Two of these stand at the back corners of a hotel robot's body frame. Heights are from the part's middle.

- It stands between a 4 thick floor plate and a 3 thick top plate, 750 apart. One M5 x 16 screw comes through each plate, on the part's axis.
- A side plate, 3 thick, lies against the face toward the robot's middle, with M4 screws at heights of ±130 and ±340.
- A back panel, 3 thick, lies against the rear face, with M4 screws at -52 and 228.
- Both sheets lie 10 from the axis, and each screw is on the face's centre line.
- About 80 N of weight rests on it; the sheets brace it against sideways pushes.
- Technicians add cable mounts and refit panels over the years.
- Yearly need: 4,000.

Six M4 fixings on two faces would mean six drilled and tapped holes in a thin bar. A 20 x 20 slotted extrusion in 6063-T6 avoids them: nuts slide along its slots to any height, so each sheet's own holes set the positions, and a worn thread is mended with a new nut. The two plates close the slots' ends, so the six sliding nuts go in before the top plate is fitted. A nut added later must be an M4 hammer nut for slot 6, which goes in through the slot's mouth and turns to grip behind the lips.

All four faces have the same slot, 6.2 mm wide at the mouth and 11 mm inside, behind lips 1.8 mm thick. The bar therefore fits either corner and either way up.

It is sawn to 750 mm, which sets the distance between the plates. The profile's 4.2 mm core hole needs no drilling and is tapped M5, 15 mm deep, at both ends. The screws reach 12 mm in through the floor and 13 mm through the top plate, so neither bottoms.

The model, in FreeCAD:

```python
"""Rear upright."""

import FreeCAD as App
import Part
from FreeCAD import Vector

FRAME_H = 750
UPRIGHT = 20
SLOT_LIP = 1.8
PORT_THREAD = 15

face = UPRIGHT / 2
bottom = -FRAME_H / 2

upright = Part.makeBox(UPRIGHT, UPRIGHT, FRAME_H, Vector(-face, -face, bottom))
corners = [e for e in upright.Edges if e.BoundBox.ZLength > FRAME_H / 2]
upright = upright.makeFillet(1.5, corners)

half = [(face + 1, 3.1), (face - SLOT_LIP, 3.1), (face - SLOT_LIP, 5.5), (face - 3.3, 5.5), (face - 6, 2.8)]
points = [Vector(x, y, bottom) for x, y in half + [(x, -y) for x, y in reversed(half)]]
slot = Part.Face(Part.makePolygon(points + points[:1])).extrude(Vector(0, 0, FRAME_H))
for angle in (0, 90, 180, 270):
    upright = upright.cut(slot.rotated(Vector(0, 0, 0), Vector(0, 0, 1), angle))

upright = upright.cut(Part.makeCylinder(4.2 / 2, FRAME_H, Vector(0, 0, bottom)))
for z in (FRAME_H / 2 - PORT_THREAD, bottom):
    upright = upright.cut(Part.makeCylinder(5 / 2, PORT_THREAD, Vector(0, 0, z)))

result = upright
Part.show(result)
```
